Inside a robot's wrist drive, the wiring passes through a motor shaft that spins at 3,030 rpm. Something has to stand between the two. It turns with the joint's output and also brings the output's angle to an encoder at the rear.

From its foot:
- 0 to 6 mm: a 12 mm socket in the output flange, with a stop at 0
- 6.5 to 79 mm: the hollow motor shaft, bore 13 mm
- 79.6 to 83.6 mm: a ball bearing, bore 12 mm
- 89.4 to 94.5 mm: the encoder ring's hub, bore 12 mm, with two M3 set screws
- from 95.6 mm: a fixed rubber bush, bore 9.4 mm, fitted round the leads afterwards and not to be touched

The leads go through one at a time, with plugs up to 9 mm across, and must not chafe. The only torque is bearing drag. Quantity: 3,000 a year.

With a 13 mm shaft outside and 9 mm plugs inside, there is little room for a wall. I make the tube 11.97 mm outside and 10 mm inside. That leaves 0.5 mm to the spinning shaft all round, and 1 mm for the plugs.

A wall just under 1 mm calls for a stiff metal that won't rust where no one can see it, so it is 304 stainless, turned in one pass. One outside diameter serves the flange, the bearing and the encoder hub, so the tube has no steps and pushes straight through.

Its foot is bonded into the 6 mm socket and its rear runs in the bearing. Held at both ends, it can't whip against the shaft.

It is 94.5 mm long, flush with the encoder hub and 1.1 mm short of the fixed bush. The outer edges are chamfered by 0.3 mm for entry. Once fitted, the bush's narrower bore keeps the leads off the rear inner edge. But the leads are drawn through before the bush is there, and a sharp edge could cut their insulation. So the rear inner edge has a 0.3 mm chamfer too, and must be free of burrs.

The part in FreeCAD (millimetres):

```python
"""Small cable tube. z = 0 is the face of the link that the output carries; the tube's foot is at z = -9."""

import FreeCAD as App
import Part
from FreeCAD import Vector

PLAY = 0.03  # off the tube's outside diameter, so that it slips into its 12 mm bores; turned to the gauge
EDGE = 0.3
GEAR_Z = 4.5
TUBE_FOOT = 9
MOTOR_FLOOR = 2.5
PLATE_T = 7  # rear plate
BRAKE_T = 13
READER_GAP = 1.3
CODE_BOSS = 5.1
SHORT_PILLAR = 5
BOARD_T = 1.6


class Size:
    """One size of joint. Heights run along its axis, from the face of the link that carries its output toward its cap."""

    def __init__(
        self,
        spline_t,  # circular spline
        race_t,  # crossed roller bearing
        hat_t,  # flange of the flexspline
        stack,
        end_turns,
        tube_bearing,  # number, bore and outside of the cable tube's ball bearing
    ):
        self.cable_tube_d = tube_bearing[1]
        self.cable_bore = self.cable_tube_d - 2
        # the stack, from the output to the cap
        self.race_z = GEAR_Z + spline_t
        self.hat_z = self.race_z + race_t
        self.motor_z = self.hat_z + hat_t
        self.floor_z = self.motor_z + MOTOR_FLOOR
        self.stack_z = self.floor_z + 1 + end_turns
        self.stack_top = self.stack_z + stack
        self.plate_z = self.stack_top + end_turns + 1
        self.brake_z = self.plate_z + PLATE_T
        self.brake_top = self.brake_z + BRAKE_T
        self.encoder_z = self.brake_top + SHORT_PILLAR
        self.output_code_z = self.encoder_z + BOARD_T + READER_GAP
        self.tube_top = self.output_code_z + CODE_BOSS


SMALL = Size(spline_t=7, race_t=13, hat_t=2.5, stack=14, end_turns=3.5, tube_bearing=(6701, 12, 18))


def turn(*corners):
    """Revolves a half section about z. Corners are (diameter, z)."""
    points = [Vector(d / 2, 0, z) for d, z in corners]
    half = Part.Face(Part.makePolygon(points + points[:1]))
    return half.revolve(Vector(0, 0, 0), Vector(0, 0, 1), 360)


j = SMALL

d = j.cable_tube_d - PLAY
# the leads are drawn over the rear inner edge, so it is chamfered too, and free of burrs
part = turn(
    (j.cable_bore, -TUBE_FOOT),
    (d - 2 * EDGE, -TUBE_FOOT), (d, -TUBE_FOOT + EDGE),
    (d, j.tube_top - EDGE), (d - 2 * EDGE, j.tube_top),
    (j.cable_bore + 2 * EDGE, j.tube_top), (j.cable_bore, j.tube_top - EDGE))

result = part
Part.show(result)
```
